Where a plastic tap screws onto its carboy, the joint must be tight against 10 kPa of water, buffer or ethanol. This is the seal.

It lies in a round pocket, 26.2 mm in diameter, at the bottom of the tap's socket. The pocket's floor is flat and has a 19 mm passage, which narrows to 12 mm further on. The stub that closes the pocket has a flat end, 25.8 mm outside and 19 mm inside, and stops hard 2.4 mm from the floor. It turns as it arrives.

- Must stay in the pocket when the tap is off.
- Must not choke the passage.
- Steam at 121 °C; food-grade purity.
- 20,000 a year.

Two flat faces and a fixed 2.4 mm gap suit a plain flat ring, die cut from 3 mm sheet: no mould, and 0.6/3 = 20 % squeeze. Platinum-cured silicone bears the steam and leaves the sample clean.

The outside is 26.5 mm, 0.3 mm over the pocket, so the ring grips when pushed in by hand and stays when the tap comes off. The bore is 20 mm, a little wider than the passage, because squeezed rubber keeps its volume. Its 237 mm² at 3 mm becomes 297 mm² at 2.4 mm, and the pocket's wall lets it grow only inwards. The bore closes to about 17.6 mm, still well above the 12 mm that follows.

CAD program (CadQuery, mm):

```python
"""Inlet seal."""

import cadquery as cq

BOSS_BORE = 19
SEAL_T = 3
SEAL_GRIP = 0.3
POCKET_D = 26.2
SEAL_D, SEAL_BORE = POCKET_D + SEAL_GRIP, BOSS_BORE + 1

result = (
    cq.Workplane("XY")
    .circle(SEAL_D / 2)
    .circle(SEAL_BORE / 2)
    .extrude(SEAL_T)
)
```
